On top of a 7 kg surveying instrument a load-bearing arch takes the lifting force down to two screws. We need the outer piece that makes it a comfortable carrying handle. From the middle of the instrument's top face, the arch's outside stands 56 mm to each side at the foot, 55.5 at 24 mm up and 51 at 49.5 mm up, where it crosses over. It is 3.5 mm thick, 50.4 mm deep at the foot and narrows evenly toward 18.4 mm at a height of 60. Two M2 countersunk screws come outward through it at 49.5 mm from the middle, 36 mm up, rising 11.6°. Fingers pull on the arch itself with up to 130 N, while this piece takes the palm's squeeze and knocks. There is room for 155 mm across, 76 deep and 65 high. It works in sun, rain and cold, 2,000 a year.

The arch carries the lift, so this piece can be a light hollow shell. It is moulded in PC-ABS, which is tough when knocked, with a wall of about 2.5 mm. Plain PC-ABS yellows and turns brittle in the sun, so a UV-stabilised grade must be ordered.

It stands 60 mm high and 151 mm across the feet. Seen from the side it narrows from 56 mm at the feet to 24 mm at the top, and its edges are rounded by 4.5 mm, so the hand closes round it.

The opening is cut 1 mm larger than the arch's inside. The arch therefore stands slightly proud of the shell's edges, and the fingers bear on it and not on a thin plastic rim. Front and back walls pass outside the arch, which closes the hollow.

Each M2 screw needs something to bite in, so a 4 mm web stands inside each leg, shaped to meet the arch's back. The holes lean with the arch and are drilled and tapped after moulding, which saves two angled slides in the tool. Each foot has a small flat on its outside; one of them takes the gate.

The model, in CadQuery:

```python
"""Handle. The middle of the instrument's top face lies at X 0, Y 0, Z 300; X runs across the instrument and Z up."""

import math
import cadquery as cq

SIDES = (1, -1)
PITCH = {2: 0.4, 2.5: 0.45, 3: 0.5, 4: 0.7, 5: 0.8, 6: 1}
GATE_LAND = 0.45
YOKE_TOP = 300
HANDLE_TOP, HANDLE_X, HANDLE_Y, GRIP_X, GRIP_Y, GRIP_Z = 360, 76, 28, 60, 12, 346
ARCH_KNEE, ARCH_LEAN = 324, 4.5
OPENING_X = 52
LINING_T = 3.5
HANDLE_SCREW_Z = 336


def tan(degrees):
    return math.tan(math.radians(degrees))


def tapped(plane, m, length, spare=3):
    """A tapped hole along the plane's Y, drilled some pitches deeper than its thread, with the drill's point."""
    step = PITCH[m]
    r, depth = (m - step) / 2, length + spare * step
    return (
        cq.Workplane(plane)
        .polyline([(0, 0), (m / 2, 0), (m / 2, length), (r, length), (r, depth), (0, depth + r / tan(59))])
        .close()
        .revolve(360, (0, 0, 0), (0, 1, 0))
    )


def handle_sides(inset):
    """The handle seen from the side: wide at the feet, narrow at the grip."""
    return (
        cq.Workplane("YZ", origin=(-HANDLE_X - 1, 0, 0))
        .polyline([
            (inset - HANDLE_Y, YOKE_TOP),
            (HANDLE_Y - inset, YOKE_TOP),
            (GRIP_Y - inset, HANDLE_TOP),
            (inset - GRIP_Y, HANDLE_TOP),
        ])
        .close()
        .extrude(2 * (HANDLE_X + 1))
    )


def handle_body(inset):
    foot, top, top_z = HANDLE_X - inset, GRIP_X - 2 - inset, HANDLE_TOP - inset
    return (
        cq.Workplane("XZ", origin=(0, HANDLE_Y + 1, 0))
        .moveTo(foot, YOKE_TOP)
        .sagittaArc((top, top_z), -1.5)
        .lineTo(-top, top_z)
        .sagittaArc((-foot, YOKE_TOP), -1.5)
        .close()
        .extrude(2 * (HANDLE_Y + 1))
        .edges("|Y and >Z")
        .fillet(8 - inset)
        .intersect(handle_sides(inset * 1.04))
        .edges()
        .filter(lambda e: e.Center().z > YOKE_TOP + 1 and abs(e.Center().y) > 1)
        .fillet(4.5 - inset)
    )


def handle_arch(grow=1):
    """The arch under the grip, seen from the front."""
    right = [
        (OPENING_X + 0.5 + grow, YOKE_TOP),
        (OPENING_X + grow, ARCH_KNEE),
        (OPENING_X - ARCH_LEAN + grow, GRIP_Z + grow),
    ]
    return (
        cq.Workplane("XZ", origin=(0, HANDLE_Y + 1, 0))
        .polyline(right + [(-x, z) for x, z in reversed(right)])
        .close()
        .extrude(2 * (HANDLE_Y + 1))
        .edges("|Y and >Z")
        .fillet(2 + grow)
        .edges("|Y")
        .filter(lambda e: abs(e.Center().z - ARCH_KNEE) < 1e-4)
        .fillet(40 + grow)
    )


def handle_web(s):
    """A screw web, 4 thick at its foot and thicker towards the top by its draft."""
    height = HANDLE_TOP - HANDLE_SCREW_Z + 3
    flare = height * tan(0.5)
    middle = s * (OPENING_X - 1 + HANDLE_X) / 2
    return (
        cq.Workplane(cq.Plane(origin=(middle, 0, HANDLE_TOP), xDir=(1, 0, 0), normal=(0, 0, -1)))
        .rect(HANDLE_X - OPENING_X + 1 + 2 * flare, 4 + 2 * flare)
        .extrude(height, taper=0.5)
    )


def handle_moulding():
    webs = handle_web(1).union(handle_web(-1)).cut(handle_arch(LINING_T))
    room = handle_body(2.5).cut(webs)
    # flat for the gate
    limits = cq.Workplane("XY", origin=(0, 0, YOKE_TOP)).box(
        2 * (HANDLE_X - GATE_LAND), 2 * HANDLE_Y, HANDLE_TOP - YOKE_TOP, centered=(True, True, False)
    )
    return handle_body(0).cut(room).cut(handle_arch()).intersect(limits)


ARCH_SLOPE = ARCH_LEAN / (GRIP_Z - ARCH_KNEE)

handle = handle_moulding()
for s in SIDES:
    outward = cq.Vector(s, 0, ARCH_SLOPE).normalized()
    screw = cq.Vector(s * (OPENING_X - ARCH_SLOPE * (HANDLE_SCREW_Z - ARCH_KNEE)), 0, HANDLE_SCREW_Z)
    start = screw + outward * LINING_T
    plane = cq.Plane(origin=start.toTuple(), xDir=(0, 1, 0), normal=(ARCH_SLOPE, 0, -s))
    handle = handle.cut(tapped(plane, 2, 5.8))

result = handle
```
